Between a valve's turning stem and its thin metal diaphragm we need a pusher, 1,200 a year. It is outside the gas.

The stem has a flat-bottomed recess, 10 mm across and 3 mm deep, and the pusher sits in it. Below is a domed steel foil, 0.14 mm thick and free over 19.6 mm. The pusher moves it down 0.55 mm onto a plastic seat ring of 6.4 to 8.6 mm diameter and holds it there with up to 700 N, for months at a time and at up to 71 °C.

The stem turns as it comes down and the foil doesn't. The foil must not be scratched, creased or bent sharply, because it has to spring back each time.

A metal pusher could score the foil as the stem turns, and a soft plastic would creep under a load held for months in the warm. Polyimide is hard enough and slides dry. On the seat ring's 26 mm² the 700 N makes 27 MPa.

The face is crowned to a 60 mm radius so that the foil rolls onto it from the middle outwards. Bent onto it from the dome's own 80 mm radius, the foil has about 193,000 × 0.07 × (1/80 + 1/60) / (1 − 0.3) = 560 MPa, before stretching; the 1 − 0.3 is there because it bends in both directions at once. A flat face would put the bend at its edge, so the rim of the crown is also bevelled by 0.3 mm.

The button is 9.9 mm across, a loose fit in the recess. At 4 mm thick it stands 1 mm out, so the stem never touches the foil. It is turned from rod, crown included.

CAD program (FreeCAD, mm):

```python
"""Valve button."""

import math

import FreeCAD as App
import Part
from FreeCAD import Vector

EDGE = 0.3  # broken edges
CROWN = 60
VALVE_BUTTON = 10
VALVE_BUTTON_THICK = 4

d = VALVE_BUTTON - 0.1

# half section in the XZ plane, with the crown tangent to x at the axis
x = d / 2 - EDGE
z = x ** 2 / (2 * CROWN)
radius = (x ** 2 + z ** 2) / (2 * z)
half = math.asin(x / radius) / 2
middle = Vector(radius * math.sin(half), 0, radius * (1 - math.cos(half)))
crown = Part.Arc(Vector(0, 0, 0), middle, Vector(x, 0, z)).toShape()
outline = Part.makePolygon([
    Vector(x, 0, z),
    Vector(d / 2, 0, z + EDGE),
    Vector(d / 2, 0, VALVE_BUTTON_THICK - EDGE),
    Vector(d / 2 - EDGE, 0, VALVE_BUTTON_THICK),
    Vector(0, 0, VALVE_BUTTON_THICK),
    Vector(0, 0, 0),
])
profile = Part.Face(Part.Wire([crown] + outline.Edges))
button = profile.revolve(Vector(0, 0, 0), Vector(0, 0, 1), 360)

result = button
Part.show(result)
```
